This housing holds both planetary stages of a 35 N m nutrunner and passes that reaction to an octagon, 30.1 mm across flats, which enters its front face by 5.7 mm; all positions count from that face. An M38 x 1 right-hand nut covers 2 to 11 mm, a 30 x 7 mm bearing starts at 7.3 mm with a retaining ring ahead, four 24-tooth planets on a 9 mm radius run at 19.6 to 33.6 mm with 486 N at each mesh, and three 28-tooth planets on an 8.4 mm radius, shifted by -0.2, run at 43.4 to 50.4 mm, followed by a 28.7 mm washer and its ring. The motor's nose screws on by M34 x 1 from 42 mm, with a 32.5 H7 pilot bore at 51.5 to 54.5 mm; gears are module 0.4, in grease, tools stand 50 mm apart, and 800 are made a year.

The 28-tooth planets on an 8.4 mm radius call for a ring of 28 + 2 × 8.4/0.4 = 70 teeth. With a shift of -0.2 the same ring suits the other stage, so the teeth run straight through both.

Their roots are 28.84 mm across. The bearing bore in front is 30 mm and the bore behind is 29 mm, so a broach passes right through. The ring is cut in the housing itself, because a separate ring would need wall that is not there: the relief of the motor thread is 32.5 mm across and leaves only 1.83 mm over the roots.

Turned 42CrMo4 is tough enough for the threads and can be hardened at the teeth alone. The octagon socket is 30.2 mm across flats, with corners rounded to 1.6 mm for the milling cutter. The thinnest wall, 1.0 mm, lies over the rear ring groove, behind the teeth, where only the washer pushes. Four holes, 3.5 mm across and 2 mm deep, take a spanner for the motor thread.

The part in build123d (millimetres):

```python
"""Gear housing. Stations count along the whole spindle and put this part's front face at 126; the solid is built with that face at z = 0."""

import math
from collections import namedtuple
from build123d import *

PILOT_PLAY = 0.03
END_PLAY = 0.1
BREAK = 0.3
B6903 = (17, 30, 7)
WIDE_CLIP_SLOT = 1.3
GROOVE_29 = 30.4
GROOVE_30 = 31.4
SPANNER_D, SPANNER_DEPTH = 3.5, 2
RIGHT_THREAD = 38
MODULE_JOINT = 126
OCTAGON = 30.2
OCTAGON_LENGTH = 6
MODULE = 0.4  # one module for both stages, of a hob that the shop has
PRESSURE_ANGLE, BACKLASH, RING_TEETH, RING_SHIFT = 20, 0.03, 70, -0.2
RING_BORE, RING_ROOT = 27.2, MODULE * (RING_TEETH + 2.5 + 2 * RING_SHIFT)
CAGE_WIDTH = 7
GEARBOX_D, GEARBOX_BAND, GEARBOX_REAR, GEARBOX_HOLES, GEARBOX_HOLE_AT, GEARBOX_HOLE_ANGLE = 38, 139.8, 168, 4, 163.5, 67.5
MOTOR_THREAD, MOTOR_PILOT_D, MOTOR_PILOT, GEARBOX_END = 34, 32.5, 177, 180  # M34 x 1
CARRIER_BEARING = MODULE_JOINT + OCTAGON_LENGTH + WIDE_CLIP_SLOT
RING_FRONT = CARRIER_BEARING + B6903[2]
CHEEK = 3.3
WINDOW_FRONT = 145.5
WINDOW_LENGTH = 2 * (CAGE_WIDTH + END_PLAY)
CARRIER_REAR = WINDOW_FRONT + WINDOW_LENGTH + CHEEK
GEAR_WASHER = 1
DISC_FRONT, DISC = CARRIER_REAR + GEAR_WASHER + 2 * END_PLAY, 5
INPUT_PLANETS = DISC_FRONT + DISC + 2 * END_PLAY
RING_REAR = INPUT_PLANETS + CAGE_WIDTH + 2 * END_PLAY
END_BORE = 29
Profile = namedtuple("Profile", "origin outside inside grooves recesses")


def chamfered(corners, before, after):
    """Corners (diameter, z), with those that name a chamfer cut in two."""
    path, points = [before, *corners, after], []
    for a, b, c in zip(path, path[1:], path[2:]):
        if len(b) == 2:
            points.append(b)
            continue
        for near in (a, c):
            share = b[2] / math.hypot((near[0] - b[0]) / 2, near[1] - b[1])
            points.append((b[0] + (near[0] - b[0]) * share, b[1] + (near[1] - b[1]) * share))
    return points


def profile(outside, inside=None, grooves=(), recesses=()):
    """A round piece, measured from its own front face. Corners are (diameter, station[, chamfer]), front to rear;
    grooves outside are (diameter, station, width[, radius]), and recesses inside (diameter, station, width)."""
    origin = outside[0][1]
    inside = inside or [(0, origin), (0, outside[-1][1])]
    own = lambda rows: [(d, z - origin, *rest) for d, z, *rest in rows]
    return Profile(origin, own(chamfered(outside, inside[0], inside[-1])), own(chamfered(inside, outside[0], outside[-1])), own(grooves), own(recesses))


def half_section(piece):
    """The sketch that is revolved about Z."""
    rim = max(d for d, _ in piece.outside)
    with BuildSketch(Plane.XZ) as section:
        with BuildLine():
            Polyline([(d / 2, z) for d, z in piece.outside + piece.inside[::-1]], close=True)
        make_face()
        for d, z, width, *radius in piece.grooves:
            with Locations((d / 2, z)):
                if radius and 2 * radius[0] == width:
                    SlotOverall(rim, width, align=(Align.MIN, Align.MIN), mode=Mode.SUBTRACT)
                elif radius:
                    RectangleRounded(rim, width, radius[0], align=(Align.MIN, Align.MIN), mode=Mode.SUBTRACT)
                else:
                    Rectangle(rim, width, align=(Align.MIN, Align.MIN), mode=Mode.SUBTRACT)
        for d, z, width in piece.recesses:
            with Locations((0, z)):
                Rectangle(d / 2, width, align=(Align.MIN, Align.MIN), mode=Mode.SUBTRACT)
    return section.sketch


def polar(radius, angle):
    return radius * math.cos(math.radians(angle)), radius * math.sin(math.radians(angle))


def radial(z, radius, angle=0):
    """The plane that touches a round piece at that place, facing outward, with its X along the axis."""
    return Plane((*polar(radius, angle), z), x_dir=(0, 0, 1), z_dir=(*polar(1, angle), 0))


def level(z):
    return Plane.XY.offset(z)


def gear_outline(teeth, shift, root_d, tip_d, thinned=BACKLASH):
    """Involute teeth, one of them on +X."""
    pitch, pressure = MODULE * teeth / 2, math.radians(PRESSURE_ANGLE)
    base = pitch * math.cos(pressure)
    involute = lambda r: math.tan(math.acos(base / r)) - math.acos(base / r)
    thickness = MODULE * (math.pi / 2 + 2 * shift * math.tan(pressure)) - thinned
    half = lambda r: math.degrees(thickness / (2 * pitch) + involute(pitch) - involute(max(r, base)))
    root, tip, step = root_d / 2, tip_d / 2, 360 / teeth
    foot = max(root, base)
    with BuildLine() as tooth:
        for side in (-1, 1):
            flank = [polar(r, side * half(r)) for r in (foot, (foot + tip) / 2, tip)]
            ThreePointArc(flank)
            if foot > root:
                Line(polar(root, side * half(root)), flank[0])
        CenterArc((0, 0), tip, -half(tip), 2 * half(tip))
        CenterArc((0, 0), root, half(root), step - 2 * half(root))
    with BuildSketch() as outline:
        add(Face(Wire([edge.rotate(Axis.Z, k * step) for k in range(teeth) for edge in tooth.edges()])))
    return outline.sketch


def ring_spaces():
    """The ring gear's broach; a tooth of the ring stands on +X."""
    return gear_outline(RING_TEETH, RING_SHIFT, RING_BORE - 0.2, RING_ROOT, -BACKLASH).rotate(Axis.Z, 180 / RING_TEETH)


def across_flats(size, sides):
    """A regular polygon with a flat facing +X."""
    with BuildSketch() as flats:
        RegularPolygon(size / 2, sides, major_radius=False, rotation=180 / sides)
    return flats.sketch


GEAR_HOUSING = profile(
    [(GEARBOX_D, MODULE_JOINT, 0.7), (GEARBOX_D, GEARBOX_REAR, 1), (MOTOR_THREAD, GEARBOX_REAR), (MOTOR_THREAD, MOTOR_PILOT - 0.75),
     (MOTOR_PILOT_D - PILOT_PLAY, MOTOR_PILOT), (MOTOR_PILOT_D - PILOT_PLAY, GEARBOX_END, BREAK)],
    [(OCTAGON, MODULE_JOINT), (OCTAGON, CARRIER_BEARING), (B6903[1], CARRIER_BEARING), (B6903[1], RING_FRONT), (RING_BORE, RING_FRONT),
     (RING_BORE, RING_REAR), (END_BORE, RING_REAR), (END_BORE, GEARBOX_END, BREAK)],
    grooves=[(RIGHT_THREAD - 1.5, GEARBOX_BAND - 2.5, 2.5), (MOTOR_THREAD - 1.5, GEARBOX_REAR, 2)],
    recesses=[(GROOVE_30, CARRIER_BEARING - WIDE_CLIP_SLOT, WIDE_CLIP_SLOT), (GROOVE_29, RING_REAR + GEAR_WASHER, WIDE_CLIP_SLOT)])


def octagon_socket():
    with BuildSketch() as socket:
        add(across_flats(OCTAGON, 8))
        fillet(socket.vertices(), 1.6)
    return socket.sketch


with BuildPart() as housing:
    revolve(half_section(GEAR_HOUSING), Axis.Z)
    extrude(octagon_socket(), OCTAGON_LENGTH, mode=Mode.SUBTRACT)
    extrude(level(RING_FRONT - MODULE_JOINT) * ring_spaces(), RING_REAR - RING_FRONT, mode=Mode.SUBTRACT)
    with Locations([radial(GEARBOX_HOLE_AT - MODULE_JOINT, GEARBOX_D / 2, GEARBOX_HOLE_ANGLE + k * 360 / GEARBOX_HOLES) for k in range(GEARBOX_HOLES)]):
        Hole(SPANNER_D / 2, SPANNER_DEPTH)

result = housing.part
```
